At its front right corner the frame ends in a cross member that stops short of the floor. This part takes the load from there down to a levelling foot.

All heights are above the floor. The cross member's open end is 50 mm wide and reaches from 120 to 320 mm; the part must also close it. Below, a foot plate 50 mm square has its top at 90 mm and carries an M16 foot, whose axis lies 25 mm in front of the cross member's end. A 5 mm cover goes on top and finishes level with the cross member. Provide three M6 fixing points on the front centre line, at 160, 220 and 280 mm.

The frame, taken as 1,300 kg with all it carries, has four such feet. On an uneven floor it may rock on two, so allow 1,300 × 9.81 / 2 = 6.4 kN here. Indoor use; the frame is painted. 12 a year.

A short column between a foot plate and a cross member needs no more than a length of square tube. I saw it from 50 × 50 × 6 hollow section in S235, which welds to its neighbours and is coated with them. It is 225 mm long: from the foot plate at 90 mm to the underside of the cover at 315 mm.

The tube is as wide as the cross member, so its rear wall, with the welds along its rounded corners, closes that open end without a separate plate.

The foot pushes up 25 mm in front of the joint, so the tube bends as well. At a fixing hole, 6,400 / 960 gives 7 MPa in compression and 6,400 × 25 / 11,800 gives at most 14 MPa in bending. Together that is at most 21 MPa, against a yield of 235 MPa.

Strength would therefore allow a thinner wall. The 6 mm are there for the three M6 holes, which are tapped straight into the front wall and get six turns of thread.

The part in CadQuery (millimetres):

```python
"""Leg. The origin lies on the tube's axis at its lower end, 90 above the floor; the front faces -Y."""

import cadquery as cq

SOLE_Z, SOLE_THICK, CAP_THICK = 70, 20, 5
POST_Z = SOLE_Z + SOLE_THICK
BEAM_Z = 120
BEAM_H = 200
BEAM_W = 50
BEAM_TOP = BEAM_Z + BEAM_H
LEG_SCREW_Z = (160, 220, 280)
RACK_WALL = 6


def section_radius(wall):
    """The outer corner of a hollow section: cold-formed to EN 10219, or from a wall of 6 hot-finished to EN 10210."""
    return (2 if wall < 6 else 1.5) * wall


def box_section(w, h, wall, length):
    outer = cq.Workplane("XY").rect(w, h).extrude(length).edges("|Z").fillet(section_radius(wall))
    inner = (
        cq.Workplane("XY")
        .rect(w - 2 * wall, h - 2 * wall)
        .extrude(length)
        .edges("|Z")
        .fillet(section_radius(wall) - wall)
    )
    return outer.cut(inner)


screw_holes = (
    cq.Workplane("XZ")
    .pushPoints([(0, z - POST_Z) for z in LEG_SCREW_Z])
    .circle(6 / 2)
    .extrude(BEAM_W)
)

result = box_section(BEAM_W, BEAM_W, RACK_WALL, BEAM_TOP - CAP_THICK - POST_Z).cut(screw_holes)
```
